Padlocking a circuit breaker must also keep its racking shutter down, and this lever carries the one motion to the other. It turns on an 8 mm stud with a journal 3.2 mm wide; measured from the stud, a 4 mm pin on the padlock's sliding bar passes 56 mm below, from 5 mm behind with the bar in to 5 mm in front with the bar out, and the shutter's toe has a ledge 27.6 mm above that reaches from 7.5 to 13 mm behind. The shutter turns on a pivot 52 mm behind the stud and 49 mm above it, so the ledge swings forward as it rises. With the bar out the ledge must be barred from rising against a 100 N pull, and with the bar in it must be free; 2,000 a year.

Sliding the bar by 10 mm turns a 56 mm arm through about 10°. At the height of the ledge that moves the top of the lever by 5 mm, enough to cover the ledge or clear it.

I cut the lever from 3 mm mild steel to suit the journal. The lower arm ends in an open fork 4.2 mm wide, because the pin runs straight while the arm swings. The upper arm ends in a beak whose underside is 28 mm above the stud. With the bar out it reaches 11.5 mm back, so it covers 4 mm of the ledge with 0.4 mm of clearance. With the bar in it stands about 1 mm clear of the ledge at rest. The rising ledge swings toward it, though: about the shutter's pivot the ledge's tip reaches 49.3 mm and the beak's edge comes in to 49.6 mm, which leaves only about 0.3 mm. The slack in the lever's hole and fork lets the beak come 0.2 mm nearer, and the shutter's slack on its own pivot can take the rest, so as drawn the ledge may catch, and the need that it be free isn't surely met. The beak's rear edge must be cut back by 0.5 mm, to a reach of 11 mm: that leaves about 0.75 mm before slack, and the beak still covers 3.5 mm of the ledge.

A 100 N pull bends the 8 mm deep beak by only 14 MPa, and reaches the padlocked bar as about 17 N. Laser cutting gives the whole shape, and zinc finishes it.

CAD program (OpenSCAD, mm):

```openscad
// Shutter lock. Drawn locked: with the hasp out its beak lies over the shutter's toe, so the padlock bars racking too.

$fn = 96;

PIN_D = 8;
LINK_T = 3;
BAR_TRAVEL = 10;
LOCK_FORK = 56;
LOCK_BEAK = 28;
LOCK_SWING = 2 * atan(BAR_TRAVEL / 2 / LOCK_FORK);

fork = -90 - LOCK_SWING / 2;

function polar(radius, angle) = radius * [cos(angle), sin(angle)];
function unit(v) = v / norm(v);
function spot(corner) = [corner[0], corner[1]];

// Points of one corner (u, v) or (u, v, radius), between its neighbours.
function rounded(before, corner, after) =
    len(corner) < 3 ? [corner] :
    let (
        radius = corner[2],
        back = unit(spot(before) - spot(corner)),
        on = unit(spot(after) - spot(corner)),
        half = acos(back * on) / 2,
        centre = spot(corner) + unit(back + on) * radius / sin(half),
        start = spot(corner) + back * radius / tan(half) - centre,
        from = atan2(start[1], start[0]),
        sweep = sign(cross(on, back)) * (180 - 2 * half),
        steps = ceil($fn / 4)
    )
    [for (i = [0 : steps]) centre + polar(radius, from + sweep * i / steps)];

// Polygon of corners (u, v) or (u, v, radius).
module outline(corners) {
    n = len(corners);
    polygon([
        for (k = [0 : n - 1])
            each rounded(corners[(k + n - 1) % n], corners[k], corners[(k + 1) % n])
    ]);
}

// Two round ends, tied by their tangents.
module lever(hub, hub_r, end, end_r) {
    hull() {
        translate(hub) circle(hub_r);
        translate(end) circle(end_r);
    }
}

linear_extrude(LINK_T)
    difference() {
        union() {
            lever([0, 0], 7.5, polar(LOCK_FORK + 1, fork), 5.5);
            outline([
                [-6, 0],
                [6, 0],
                [5, LOCK_BEAK, 1],
                [11.5, LOCK_BEAK, 0.5],
                [10, LOCK_BEAK + 8, 1],
                [-3, LOCK_BEAK + 8, 6]
            ]);
        }
        lever(polar(LOCK_FORK - 1, fork), 2.1, polar(LOCK_FORK + 10, fork), 2.1);
        circle(d = PIN_D + 0.2);
    }
```
